This cover closes the rear bay of a mobile machine's chassis and carries its control box and panel units.

Datum: x from the centre plane, y forward from the tub's rear end, z up from the tub's top edge (mm).
- Tub: 400 wide outside; M5 threads in both sides at y 35 and 185, z −18
- A bulkhead at y 5 to 10 supports the cover at z 65. The hood begins at y 220.
- Control box on top, 290 × 180, centred at y 95: M6 threads at x ±134, y 16 and 174; 44 mm cable glands at x −115, −65, −15, y 142
- Gauges, 14 mm thread: x −172, y 65 and 130. Lamp, 24 mm: x 172, y 130
- Right side, three 24 mm units: y 35, 95, 165, z 32
- Rain must run off outside the tub. It must lift off for service. Sixty a year.

A single folded channel does nearly the whole job: a flat top for the box and two skirts over the tub. I laser cut it from 2 mm DC01, which folds easily, and bend it twice at a 3 mm inner radius. All holes are cut in the flat and lie clear of the bends.

- **Width:** 405 mm outside, so the skirts stand 401 mm apart, 1 mm more than the tub's width. Skirts 400 mm apart would leave no room for paint: four coats of about 0.08 mm would make the cover 0.3 mm too tight, and it would scrape the tub at each service. Now 0.7 mm is left in all, and the side screws draw the skirts in.
- **Height:** the underside rests on the bulkhead. The skirts reach 35 mm below the tub's edge, so rain drips off outside at the sides.
- **Front edge:** the sheet has no lip here, and by itself would let rain run over its whole width into the tub. So a soft EPDM strip, 10 × 10 mm, is glued on after coating: across the top along the front edge, and 20 mm down each skirt. The rain then leaves by the sides and the rear.
- **Length:** 218 mm, which leaves 2 mm to the hood.
- **Fixing:** four 5.5 mm holes in the skirts take M5 screws from the sides. Four 6.6 mm holes take the box's M6 screws from below.
- **Units:** 44, 24 and 14 mm holes match the glands, panel units and gauges.

Powder coat protects it outdoors.

The part in FreeCAD (millimetres):

```python
"""Deck.

The origin lies on the floor under the machine's front axle: the tub's rear end is y = -900, and its top edge z = 320.
"""

import FreeCAD as App
import Part
from FreeCAD import Vector

CLEAR = {3: 3.4, 4: 4.5, 5: 5.5, 6: 6.6, 8: 9, 10: 11, 12: 13.5}
GROMMET_HOLE = 44
TUB_HALF = 200
COVER_T, COVER_R, SKIRT_Z, COVER_SCREW_Z = 2, 3, 285, 302
COVER_PLAY = 0.5  # on each side, room for the paint on cover and tub
COVER_HALF = TUB_HALF + COVER_PLAY + COVER_T
DECK_Y, DECK_TOP, DECK_SCREWS_Y = (-900, -682), 387, (-865, -715)
BOX_Y = -805
BOX_SCREWS = [(x, y) for x in (-134, 134) for y in (-79, 79)]
GLANDS_AT = [(x, 47) for x in (-115, -65, -15)]
GAUGES_AT, GAUGE_HOLE = [(-172, -770), (-172, -835)], 14
LAMP_AT = (172, -770)
SKIRT_UNITS_Y, SKIRT_UNIT_Z, SKIRT_UNIT_HOLE = (-805, -735, -865), 352, 24  # isolator, tool socket, pendant socket
X, Z = Vector(1, 0, 0), Vector(0, 0, 1)


def block(half, top, radius):
    """A block over the deck's length, up from the skirts' lower edge, with its two long top edges rounded."""
    low, high = DECK_Y
    box = Part.makeBox(2 * half, high - low, top - SKIRT_Z, Vector(-half, low, SKIRT_Z))
    edges = [
        e for e in box.Edges
        if abs(e.CenterOfMass.z - top) < 1e-4 and abs(abs(e.CenterOfMass.x) - half) < 1e-4
    ]
    return box.makeFillet(radius, edges)


def bore(diameter, start, way, length):
    return Part.makeCylinder(diameter / 2, length, start, way)


# the EPDM strip is glued along its front edge after coating
deck = block(COVER_HALF, DECK_TOP, COVER_R + COVER_T).cut(
    block(COVER_HALF - COVER_T, DECK_TOP - COVER_T, COVER_R)
)

holes = []
for y in DECK_SCREWS_Y:
    holes.append(bore(CLEAR[5], Vector(-COVER_HALF, y, COVER_SCREW_Z), X, 2 * COVER_HALF))
for y in SKIRT_UNITS_Y:
    holes.append(bore(SKIRT_UNIT_HOLE, Vector(COVER_HALF - COVER_T, y, SKIRT_UNIT_Z), X, COVER_T))
for diameter, points in ((CLEAR[6], BOX_SCREWS), (GROMMET_HOLE, GLANDS_AT)):
    for x, y in points:
        holes.append(bore(diameter, Vector(x, BOX_Y + y, DECK_TOP), -Z, COVER_T))
for x, y in GAUGES_AT:
    holes.append(bore(GAUGE_HOLE, Vector(x, y, DECK_TOP), -Z, COVER_T))
holes.append(bore(SKIRT_UNIT_HOLE, Vector(*LAMP_AT, DECK_TOP), -Z, COVER_T))

result = deck.cut(holes).removeSplitter()
Part.show(result)
```
